The last axis of a robot's wrist turns in one crossed roller bearing. This housing carries the bearing on the wrist casting and lets a fitter set the backlash of the gear behind it.

Datum: the wrist's front face on the flange axis, y sideways, z up, forward positive (mm).

- Bearing: 90 outside, 13 wide, its rear at +11.
- A retainer with a 3 mm spigot clamps the outer ring from the front.
- Eight M4 screws on a 100 circle, 22.5° off the axes, pass through retainer and housing into the wrist.
- The driving pinion's axis is at y = −46.8, z = 0, fixed in the wrist. The gear turns with the bearing.
- Two 4 mm dowels stand 9 mm out of the wrist, at (0, 50) and (−54, −40).
- The gear room opens at the face out to y = −57 and must be shut grease-tight.
- The wrist's face is an eight-sided outline from y = −67 to 56 and z = −56 to 56.
- Peak tilting moment 56 N m; 400 a year.

The backlash has to be set with the gears in place, so the housing itself moves. It has a close hole on the dowel at z = 50 and swings about it. The other dowel stands in a 5 mm hole, and an M3 set screw in the housing bears on it. That dowel is 90 mm below the pivot and the gear's axis 50, so one turn of 0.5 mm moves the gear 0.28 mm toward the pinion. The clearance of the main screws allows about 0.13 mm either way.

I mill it from 6061-T6 plate. A 9 mm plate with the wrist's outline, laid in liquid gasket, shuts the gear room, and a 110 mm round nose carries the bearing. The 90 mm seat is 15.75 mm deep. Bearing and spigot together need 16, so the screws clamp the ring by 0.25 mm. Behind the seat an 82 mm bore leaves a 4 mm shoulder for the ring.

The part in build123d (millimetres):

```python
"""Flange housing. Origin: on the flange axis, 55 mm behind the wrist's front face; x forward, y sideways, z up."""

import math
from collections import namedtuple
from build123d import *

LEAD_IN = 0.5
PITCH = {2.5: 0.45, 3: 0.5, 4: 0.7, 5: 0.8, 6: 1, 8: 1.25, 10: 1.5, 12: 1.75, 16: 2}
TAP_DRILL = {2.5: 2.05, 3: 2.5, 4: 3.3, 5: 4.2, 6: 5, 8: 6.8, 10: 8.5, 12: 10.2, 16: 14}
CLEAR = {3: 3.4, 4: 4.5, 5: 5.5, 6: 6.6, 8: 9, 10: 11, 16: 18}
RING_R, RING_X, NOSE_X = 55, (27, 55), 79
J6_BEARING_X = 66
RETAINER_SPIGOT = 3
RETAINER_PCD = 100
NIP = 0.25  # by which bearing and retainer spigot together exceed the seat's depth, so that the screws clamp the outer ring
WAYS = {"+X": ((0, 1, 0), (1, 0, 0)), "-X": ((0, 1, 0), (-1, 0, 0)), "+Y": ((1, 0, 0), (0, 1, 0)), "-Y": ((1, 0, 0), (0, -1, 0)),
        "+Z": ((1, 0, 0), (0, 0, 1)), "-Z": ((1, 0, 0), (0, 0, -1))}


def at(x, y, z, way="+Z"):
    """A place whose own z axis points along way."""
    return Plane((x, y, z), *WAYS[way]).location


def polar(radius, degrees):
    return radius * math.cos(math.radians(degrees)), radius * math.sin(math.radians(degrees))


def ring(place, pcd, angles, start=0):
    """Places on a bolt circle: so many evenly spaced, or at these angles."""
    angles = [start + 360 * k / angles for k in range(angles)] if isinstance(angles, int) else angles
    return [place * Pos(*polar(pcd / 2, a)) for a in angles]


def lift(places, height):
    return [p * Pos(0, 0, height) for p in places]


def flip(places, depth=0):
    """The same holes seen from their other end, depth below."""
    return [p * Pos(0, 0, -depth) * Rot(180, 0, 0) for p in places]


def rounded(corners):
    """The circles (u, v, r) that round an anticlockwise polygon's corners (u, v, r); r is negative in a hollow."""
    circles = []
    for before, (u, v, r), after in zip(corners[-1:] + corners[:-1], corners, corners[1:] + corners[:1]):
        a, b = (Vector(*before[:2]) - Vector(u, v)).normalized(), (Vector(*after[:2]) - Vector(u, v)).normalized()
        centre = Vector(u, v) + (a + b) * (r / abs(a.cross(b).Z))
        circles.append((centre.X, centre.Y, math.copysign(r, -a.cross(b).Z)))
    return circles


def outline(circles, inset=0.0, least=0.5):
    """The face inside a band laid anticlockwise round these circles, moved in by inset; its corners keep the radius least."""
    circles = [(Vector(u, v), r - inset, r > 0) for u, v, r in circles]
    normals = []
    for (a, ra, _), (b, rb, _) in zip(circles, circles[1:] + circles[:1]):
        along, lean = (b - a).normalized(), (ra - rb) / (b - a).length
        normals.append(along * lean + Vector(along.Y, -along.X) * math.sqrt(1 - lean ** 2))
    arcs = []
    for (c, r, convex), n0, n1 in zip(circles, normals[-1:] + normals[:-1], normals):
        turn = math.degrees(math.atan2(n0.cross(n1).Z, n0.dot(n1))) % (360 if convex else -360)
        if (r < least) if convex else (r > -least):
            kept = least if convex else -least
            c, r = c + (n0 + n1) * ((r - kept) / (1 + n0.dot(n1))), kept
        arcs.append((c + n0 * r, c + n0.rotate(Axis.Z, turn / 2) * r, c + n1 * r))
    edges = [e for arc, after in zip(arcs, arcs[1:] + arcs[:1]) for e in (Edge.make_three_point_arc(*arc), Edge.make_line(arc[2], after[0]))]
    return Face(Wire(edges))


def across(axis, level):
    """The plane square to an axis; outlines on it read (y, z), (x, z) or (x, y)."""
    return {"X": Plane.YZ.offset(level), "Y": Plane.XZ.offset(-level), "Z": Plane.XY.offset(level)}[axis]


def rod(place, d, z0, z1):
    return Solid.make_cylinder(d / 2, z1 - z0).moved(place * Pos(0, 0, z0))


Cut = namedtuple("Cut", "kind places size depth above cored pitch flat", defaults=(0, False))


def bored(place, d, depth, cored=0, above=0):
    return Cut("bore", [place], d, depth, above, cored)


def seat(place, d, depth, cored=0):
    """An H7 bore with a lead-in chamfer."""
    return Cut("seat", [place], d, depth, 0, cored)


def drilled(places, d, depth, above=0):
    return Cut("drill", places, d, depth, above, 0)


def tapped(places, m, engaged, above=0, pitch=None):
    return Cut("tap", places, m, engaged + 2 * (pitch or PITCH[m]), above, 0, pitch or PITCH[m])


def tap_drill(cut):
    return TAP_DRILL[cut.size] if cut.pitch == PITCH[cut.size] else cut.size - cut.pitch


def reamed(places, d, depth, flat=False):
    return Cut("ream", places, d, depth, 0, 0, flat=flat)


def point(d):
    """How far the point of a 118 degree drill reaches."""
    return d / 2 / math.tan(math.radians(59))


def hollow(cut):
    """What one feature takes away, about its own place."""
    d, top = cut.size, cut.above + 0.2
    if isinstance(d, list):
        return Solid.extrude(outline(d), (0, 0, top))
    if cut.kind == "tap":
        core, floor = tap_drill(cut), -cut.depth - 2 * cut.pitch
        side = [(d / 2, top), (d / 2, -cut.depth), (core / 2, -cut.depth), (core / 2, floor), (0, floor - point(core))]
    elif cut.kind == "ream":
        side = [(d / 2, top), (d / 2, -cut.depth), (d / 2 - 0.1, -cut.depth), (d / 2 - 0.1, -cut.depth - 1), (0, -cut.depth - 1 - point(d - 0.2) * (not cut.flat))]
    elif cut.kind == "seat":
        side = [(d / 2 + LEAD_IN + top, top), (d / 2, -LEAD_IN), (d / 2, -cut.depth), (0, -cut.depth)]
    else:
        side = [(d / 2, top), (d / 2, -cut.depth), (0, -cut.depth - point(d) * (cut.kind == "drill"))]
    return Solid.revolve(Face(Wire.make_polygon([(r, 0, z) for r, z in [(0, top), *side]])), 360, Axis.Z)


def machine(cuts):
    """Takes these features off the part that is being built."""
    for cut in cuts:
        shape = hollow(cut)
        add([shape.moved(p) for p in cut.places], mode=Mode.SUBTRACT, clean=False)


NOSE_SCREWS = ring(at(RING_X[1], 0, 0, "+X"), RETAINER_PCD, 8, 22.5)
NOSE_DOWELS = [at(RING_X[1], 0, RETAINER_PCD / 2, "+X"), at(RING_X[1], -54, -40, "+X")]
DOWEL_D, DOWEL_ROOM, MESH_SCREW_L = 4, 5, 8
MESH_SCREW = NOSE_DOWELS[1] * at(-DOWEL_D / 2 - MESH_SCREW_L, 0, 4.5, "-X")
RING_FACETS = [(-66, -44, 10), (-50, -RING_R - 1, 12), (22, -RING_R - 1, 34), (RING_R + 1, -22, 34), (RING_R + 1, 22, 34), (22, RING_R + 1, 34), (-50, RING_R + 1, 12), (-66, 44, 10), (-67, 0, 100)]
NOSE_STEP, NOSE_FACE_X = 9, NOSE_X + RETAINER_SPIGOT - NIP


def flange_housing_cuts():
    """It has a close hole for the dowel that it swings about, and room round the other."""
    front = at(NOSE_FACE_X, 0, 0, "+X")
    return [seat(front, 90, NOSE_FACE_X - J6_BEARING_X), bored(at(J6_BEARING_X, 0, 0, "+X"), 82, J6_BEARING_X - RING_X[1] + 1),
            drilled(lift(NOSE_SCREWS, NOSE_FACE_X - RING_X[1]), CLEAR[4], NOSE_FACE_X - RING_X[1] + 1), drilled(lift(NOSE_DOWELS[1:], NOSE_STEP), DOWEL_ROOM, NOSE_STEP + 1),
            reamed(flip(NOSE_DOWELS[:1]), DOWEL_D, NOSE_STEP + 1), tapped(lift([MESH_SCREW], 2), 3, MESH_SCREW_L + 2, above=1)]


with BuildPart() as housing:
    extrude(across("X", RING_X[1]) * outline(rounded(RING_FACETS)), NOSE_STEP, dir=(1, 0, 0))
    add(rod(at(0, 0, 0, "+X"), 2 * RING_R, RING_X[1], NOSE_FACE_X))
    machine(flange_housing_cuts())

result = housing.part
```
